Design the axle of a belt idler in a shuttle drive. The pulley turns on two ball bearings in a fork; the axle stands still.

Measured from the fork's front face:
- The fork is 40.5 mm across. Its cheeks lie at 0 to 11.4 mm and 35.6 to 40.5 mm, with reamed 10 mm eyes.
- Between them are two bearings, 10 mm bore and 6 mm wide, with 4 mm spacer rings between and beside them.
- An M4 set screw in the front cheek, 6 mm from the face, keeps the axle from moving.
- A wall stands 0.5 mm behind the fork, and a guide rail 4 mm in front of it, in the axle's way. The fork lifts out upward.
- The belt pulls with up to 800 N.
- Bearings are changed in the field with hand tools.
- Yearly need: 60.

The inner rings do not turn under the belt's steady pull, so they need no press fit. I make the axle 9.98 mm in diameter. With 0.02 mm of play it slides by hand through eyes, rings and spacers, and once the fork is lifted out from between rail and wall, the pulley and its bearings come out without a puller.

It is 40.5 mm long, flush with the fork, because of the wall behind. A neck 8 mm in diameter and 5 mm wide begins 3.5 mm from the front end, centred under the set screw. The screw holds the axle endways there, and any burr it raises stays below the sliding diameter. The neck lies inside the cheek, away from the bending.

Each bearing puts 400 N about 7 mm from a cheek: 2.8 N m, or 29 MPa. Stainless 303 turns cleanly and does not rust into the eyes. Both ends have a 0.5 mm lead-in.

CAD program (FreeCAD, mm):

```python
"""Idler axle."""

import FreeCAD as App
import Part
from FreeCAD import Vector

LEAD_IN = 0.5
BEARING_6900 = (10, 13.8, 22, 6)
FORK_DEPTH = 54.5 - 14
AXLE_D, AXLE_LAND, AXLE_NECK = BEARING_6900[0] - 0.02, 3.5, (8, 5)  # slides through the fork's eyes and the standing inner rings; a set screw in the neck holds it

axle = Part.makeCylinder(AXLE_D / 2, FORK_DEPTH)  # carries two 6900 bearings

# a lead-in at both ends
rims = [e for e in axle.Edges if isinstance(e.Curve, Part.Circle)]
axle = axle.makeChamfer(LEAD_IN, rims)

neck_d, neck_length = AXLE_NECK
neck_start = Vector(0, 0, AXLE_LAND)
groove = Part.makeCylinder(AXLE_D, neck_length, neck_start).cut(
    Part.makeCylinder(neck_d / 2, neck_length, neck_start))

result = axle.cut(groove)
Part.show(result)
```
